Customers add cables of their own to a robot's elbow, and these need a fixing point behind it. The elbow casting has a level underside with two M8 threads, 60 mm apart, in line with the forearm. A cable clip with an M8 screw is to sit 235 mm behind the rear thread, 32 mm below that underside and 37 mm to the left of the line of threads, with its screw pointing sideways. Allow for 100 N downward at the clip when the arm jerks. The piece works indoors in sawdust, and 400 are made each year.

The clip's screw points sideways and the casting's screws point up, so the piece needs two faces at right angles. One bend in 3 mm mild steel gives them, and the laser cuts the outline and all three 9 mm holes beforehand.

The upright face stands on edge to the load. It is 66 mm high at the front and 56 at the far end, 345 long. At 60 mm high it has a section modulus of 3 × 60² / 6 = 1,800 mm³, so 100 N on 235 mm gives 13 MPa. The 52 mm flange runs the whole length and stiffens the arm against sideways swing. The lower corners are rounded to 8 mm where cables pass, and the arm is painted.

CAD program (build123d, mm):

```python
"""Cable arm. x runs to the rear from 40 mm ahead of the rear thread, y to the right from the arm's left face, and z up from the casting's underside.
The spots of CABLE_ARM_BOLTS are in the casting's own axes, x forward and y to the left."""

import math
from collections import namedtuple
from types import SimpleNamespace
from build123d import *

LEAST_RADIUS = 2
CLEARANCE = {3: 3.4, 4: 4.5, 5: 5.5, 6: 6.6, 8: 9, 10: 11, 12: 13.5, 16: 17.5, 20: 22, 24: 26}
Bolts = namedtuple("Bolts", "size length way head face spots")


def grid(us, vs, spot=(0, 0)):
    return [(spot[0] + u, spot[1] + v) for u in us for v in vs]


def disc(d, spot=(0, 0)):
    return [(*spot, d / 2)]


def rounded(points):
    """The outline of an anticlockwise polygon with rounded corners (u, v, radius)."""
    corners = []
    for k, (u, v, r) in enumerate(points):
        here = Vector(u, v)
        back, on = ((Vector(*points[i][:2]) - here).normalized() for i in (k - 1, (k + 1) % len(points)))
        centre = here + (back + on).normalized() * (r / math.sin(math.acos(back.dot(on)) / 2))
        corners.append((centre.X, centre.Y, r if on.cross(back).Z > 0 else -r))
    return corners


SHEET = 3
CHIN = -120
CABLE_ARM_BOLTS = Bolts(8, 16, "-Z", CHIN - SHEET, CHIN, grid((-40, 20), (15,)))
MACHINED = []  # the machined features of the piece last built, in order, for its programs
CUT, KEEP = Mode.SUBTRACT, Mode.INTERSECT


def point(way, level, spot=(0, 0)):
    xyz = list(spot)
    xyz.insert("XYZ".index(way[-1]), level)
    return Vector(*xyz)


def plane(way, level):
    return {"X": Plane.YZ.offset(level), "Y": Plane.XZ.offset(-level), "Z": Plane.XY.offset(level)}[way[-1]]


def tangents(corners, inset=0):
    """The arcs (start, middle, end, centre, radius) of an outline."""
    normals = []
    for (u0, v0, r0), (u1, v1, r1) in zip(corners, corners[1:] + corners[:1]):
        normals.append(math.atan2(v1 - v0, u1 - u0) - math.acos((r0 - r1) / math.hypot(u1 - u0, v1 - v0)))
    arcs = []
    for k, (u, v, r) in enumerate(corners):
        start = normals[k - 1]
        sweep = (normals[k] - start) % math.tau - (math.tau if r < 0 else 0)
        radius = r - inset
        if r > 0 and radius < min(r, LEAST_RADIUS) and len(corners) > 2:
            back = (LEAST_RADIUS - radius) / math.cos(sweep / 2)
            u, v, radius = u - back * math.cos(start + sweep / 2), v - back * math.sin(start + sweep / 2), LEAST_RADIUS
        arcs.append((*[(u + radius * math.cos(start + f * sweep), v + radius * math.sin(start + f * sweep)) for f in (0, 0.5, 1)], (u, v), radius))
    return arcs


def outline(corners, inset=0):
    """The sketch of an outline, set in by so much."""
    if len(corners) == 1:
        return Face(Wire.make_circle(corners[0][2] - inset, Plane(origin=corners[0][:2])))
    arcs, rim = tangents(corners, inset), []
    for arc, following in zip(arcs, arcs[1:] + arcs[:1]):
        rim += [Edge.make_three_point_arc(*arc[:3]), Edge.make_line(arc[2], following[0])]
    return Face(Wire(rim))


def prism(axis, corners, start, end, mode=Mode.ADD, inset=0):
    return extrude(plane(axis, start) * outline(corners, inset), abs(end - start), dir=point(axis, end - start).normalized(), mode=mode)


def block(x0, x1, y0, y1, z0, z1, mode=Mode.ADD):
    with Locations(((x0 + x1) / 2, (y0 + y1) / 2, (z0 + z1) / 2)):
        Box(abs(x1 - x0), abs(y1 - y0), abs(z1 - z0), mode=mode)


def note(kind, way, level, **sizes):
    MACHINED.append(SimpleNamespace(kind=kind, way=way, level=level, **sizes))


def angle_bracket(corners, windows, flange, width, holes):
    """Sheet with one square bend along x: a face in XZ that hangs below z = 0, and a flange under z = 0 toward +y."""
    bend = 2 * SHEET
    note("angle", "+Z", 0, corners=corners, windows=windows, flange=flange, width=width, holes=holes)
    prism("Y", rounded([*corners, (width[1], 20, 1), (width[0], 20, 1)]), 0, SHEET)
    block(width[0] - 1, width[1] + 1, -1, SHEET + 1, -bend, 21, CUT)
    for window in windows:
        prism("Y", window, 0, SHEET, CUT)
    with BuildSketch(Plane.YZ.offset(width[0])) as section:
        with Locations((bend, -bend)):
            Circle(bend)
            Circle(SHEET, mode=CUT)
            Rectangle(bend, bend, align=(Align.MAX, Align.MIN), mode=KEEP)
        with Locations((bend, 0)):
            Rectangle(flange - bend, SHEET, align=(Align.MIN, Align.MAX))
    extrude(section.sketch, width[1] - width[0])
    for hole in holes:
        prism("Z", hole, -SHEET, 0, CUT)


CABLE_ARM_FACE = 52

width = (-45, 300)
with BuildPart() as arm:
    angle_bracket([(width[0], -66, 8), (width[1], -56, 8)], [disc(9, (275, -32))], 52, width, [disc(CLEARANCE[8], (-x, CABLE_ARM_FACE - y)) for x, y in CABLE_ARM_BOLTS.spots])

result = arm.part
```
